A small field sprayer keeps its battery and controller in a shallow aluminium hull. This part closes the hull's top opening and carries the water tank's stand. Positions are from the opening's centre, x to the rear.

- Opening: 280 × 178 mm. The rim round it is 21 mm wide at the sides, with the outer 4 mm rounded.
- Twelve M4 nuts in the rim: x -115, -35, 45 and 120 at y ±97; x ±148 at y ±45.
- A foam seal lies on the rim, held to 2 mm by spacer washers at the screws.
- Four posts, 12 mm across with M5 threads, stand on top at x -117.5 and 18.5, y ±68. The stand's folded rim, 234 × 216 mm about x -49.5, rests on the same face.
- Load from tank and water: 165 N, centred at about x -20.
- Room: x -198 to 158, y ±110.
- Rain, mud and spray; 100 a year.

The part must seal a large opening and carry 165 N over it, so it is a flat plate: both the foam and the tank's stand need a plane face. It is laser-cut from 2 mm 5052-H32 and powder coated.

At 331 × 220 mm it covers the rim's full width at the sides. It laps the opening by 35 mm in front and 16 mm behind, where it stops 2 mm short of the room's limit.

The stand's side walls bear above the hull's rim. Even if the posts took everything, the rear two, which are nearer the load's centre, would carry 59 N each, 29 mm from the screw line: 1,710 N mm. A strip 100 mm wide has a section modulus of 67 mm³, so the stress is 26 MPa, far below the sheet's yield. Ribs or folds aren't needed.

The twelve screw holes are 4.5 mm, which takes up the spread of the pressed-in nuts. The four post holes are 5.5 mm. The corners have a radius of 3 mm.

CAD program (CadQuery, mm):

```python
"""Lid."""

import cadquery as cq

SIDES = (-1, 1)
SHEET = 2
CLEARANCE = {3: 3.4, 4: 4.5, 5: 5.5, 6: 6.6}
HULL_SIDE = 110
LID_FRONT, LID_REAR = -175, 156
LID_SCREWS = [(x, s * 97) for x in (-115, -35, 45, 120) for s in SIDES] + [(e * 148, s * 45) for e in SIDES for s in SIDES]
PLINTH_X = -49.5
POSTS = [(PLINTH_X + e * 68, s * 68) for e in SIDES for s in SIDES]


lid = (
    cq.Workplane("XY", origin=((LID_FRONT + LID_REAR) / 2, 0, 0))
    .box(LID_REAR - LID_FRONT, 2 * HULL_SIDE, SHEET, centered=(True, True, False))
    .edges("|Z")
    .fillet(3)
    .faces(">Z")
    .workplane(origin=(0, 0, 0))
    .pushPoints(LID_SCREWS)
    .hole(CLEARANCE[4])
    .faces(">Z")
    .workplane(origin=(0, 0, 0))
    .pushPoints(POSTS)
    .hole(CLEARANCE[5])
)

result = lid
```
